On a welding carriage a hand-turned crank lifts the holding magnet. This part sits on the deck and carries the crank's spindle. Datum: deck surface on the lift rod's axis, z up, in mm.

- Spindle along x at z 12: 14 across up to a shoulder at x 5, then 12 across to x 8, then M8. A spring washer stack, 16 across, bears at x 10 and pulls the shoulder inward with 140 N.
- Lift rod: 18 round, its head flattened to 6.4 in x; the head's top moves from z 12.9 to 21.9. It must not turn. Above it a 6 mm tip needs guiding and ends in a nut, lowest at z 25.5.
- A pin on the spindle sweeps at x −12.2; an M4 screw head at y 12.5, z 18.5 stops it.
- Deck screws: M4 from below, x ±5.5, y 17.
- Magnet 200 N down; knob torque 1.2 N m. Outdoors.
- Quantity: 400 a year.

The rod has to rise straight and the spindle has to cross it squarely, so one milled block of 6061 holds both bores. The magnet's 200 N press it onto the deck; its two screws only resist the knob.

A pocket from below, 6.8 wide, leaves the rod's 6.4 head 0.2 on each side and keeps it from turning. It is 20.2 long because the cutter leaves 2.6 corner radii, which a shorter pocket would push into the head's edges. At 22.5 deep it clears the raised head by 0.6. The 2.5 mm roof guides the tip.

The spindle's bore is 14 up to x 5 and 12 beyond. That leaves a 5 mm wall on which shoulder and spring pull from both sides, and gives the friction. The block is 20 wide and 25 high, and extends to y 20.5 for the deck screws. Black anodising protects it.

The model, in OpenSCAD:

```openscad
// Magnet block. Origin: on the deck, on the lift rod's axis.

$fn = 96;
eps = 0.01;

THREAD = 4;  // M4
PITCH = 0.7;  // metric coarse
CORE = 3.3;  // tap drill
EDGE = 0.5;  // lead-in and edge break
RIGHT = [0, 90, 0];  // turns z to +x
UP = [0, 0, 0];
SPINDLE_RISE = 12;
BLOCK_W = 20;
BLOCK_Y = [-11.5, 20.5];
BLOCK_H = 25;
BLOCK_R = 1;
BLOCK_SCREWS = [[-5.5, 17], [5.5, 17]];
BLOCK_POCKET = [6.8, 20.2, 2.6, 22.5];  // width, length, radius, depth
STOP_SPOT = [12.5, 18.5];  // y, z of the stop screw in the block's face
SPINDLE_D = 14;
JOURNAL = 12;
CRANK_WEB = 5;
ROD_TIP_D = 6;

BLOCK_THREAD = 9;
STOP_THREAD = 7.2;

// How deep the core of a blind thread is drilled.
function drill_depth(depth) = depth + 2 * PITCH;

module rounded_rectangle(width, length, radius) {
    offset(r = radius)
        square([width - 2 * radius, length - 2 * radius], center = true);
}

// A hole from a point on a face, with a chamfer of lead at its mouth.
module drilled(at, along, d, depth, lead = 0) {
    translate(at) rotate(along) {
        translate([0, 0, -eps])
            cylinder(d = d, h = depth + eps);
        if (lead > 0)
            translate([0, 0, -eps])
                cylinder(r1 = d / 2 + lead + eps, r2 = d / 2, h = lead + eps);
    }
}

// A blind thread, and the core hole under it.
module tapped(at, along, depth) {
    drilled(at, along, THREAD, depth);
    drilled(at, along, CORE, drill_depth(depth));
}

module body() {
    length = BLOCK_Y[1] - BLOCK_Y[0];
    translate([0, (BLOCK_Y[0] + BLOCK_Y[1]) / 2, 0])
        hull() {
            linear_extrude(BLOCK_H - EDGE)
                rounded_rectangle(BLOCK_W, length, BLOCK_R);
            linear_extrude(BLOCK_H)
                rounded_rectangle(BLOCK_W - 2 * EDGE, length - 2 * EDGE, BLOCK_R - EDGE);
        }
}

module pocket() {
    translate([0, 0, -eps])
        linear_extrude(BLOCK_POCKET[3] + eps)
            rounded_rectangle(BLOCK_POCKET[0], BLOCK_POCKET[1], BLOCK_POCKET[2]);
}

difference() {
    body();
    pocket();
    drilled([0, 0, 0], UP, ROD_TIP_D, BLOCK_H + eps);
    drilled([-BLOCK_W / 2, 0, SPINDLE_RISE], RIGHT, SPINDLE_D, BLOCK_W / 2 + CRANK_WEB, 0.3);
    drilled([0, 0, SPINDLE_RISE], RIGHT, JOURNAL, BLOCK_W);
    tapped([-BLOCK_W / 2, STOP_SPOT[0], STOP_SPOT[1]], RIGHT, STOP_THREAD);
    for (p = BLOCK_SCREWS)
        tapped([p[0], p[1], 0], UP, BLOCK_THREAD);
}
```
